At each end of a robot's lower arm the screws of a joint are sunk in the casting. They need a lid that keeps out spatter and dust, and that comes off for service.

Over the screws the painted aluminium casting has a round recess, 100.6 mm across and 3 deep on the side toward the arm's middle. Round the rest, its rim stands about 2 mm higher or more. Two M3 threads lie in its floor, 22 mm either side of the centre. The lid must finish flush with the casting on the shallow side, and stand out nowhere, so that nothing catches on it.

It carries no load beyond a knock, and rides on a fast-moving arm, so keep it light. There are two on each robot: 600 a year.

A lid that is flush where the recess is 3 mm deep is a 3 mm disc; under the higher rim it lies deeper. I make it 100 mm across, which leaves 0.3 mm all round for paint and for lifting it out.

The screws must be flush too, so the two holes, 44 mm apart, are countersunk for M3. The sheet is thick enough to take the whole head and still leave a short straight hole under the cone. Two screws are enough for a lid that only has to stay put.

Aluminium 5052 weighs a third of steel and takes paint like the casting round it. The disc is laser-cut from sheet, then drilled and countersunk, tumbled to break its edges, and painted. A stamping die would save little on so plain a shape at 600 a year.

The part in CadQuery (millimetres):

```python
"""Arm cap."""

import cadquery as cq

ARM_CAP_D, ARM_CAP = 100, 3
M, CLEAR = 3, 3.4  # ISO10642 countersunk screws
ARM_CAP_BOLTS = [(-22, 0), (22, 0)]

result = (
    cq.Workplane("XY", origin=(0, 0, -ARM_CAP))
    .circle(ARM_CAP_D / 2)
    .extrude(ARM_CAP)
    .faces(">Z")
    .workplane(origin=(0, 0, 0))
    .pushPoints(ARM_CAP_BOLTS)
    .cskHole(CLEAR, 2 * 1.12 * M, 90)
)
```
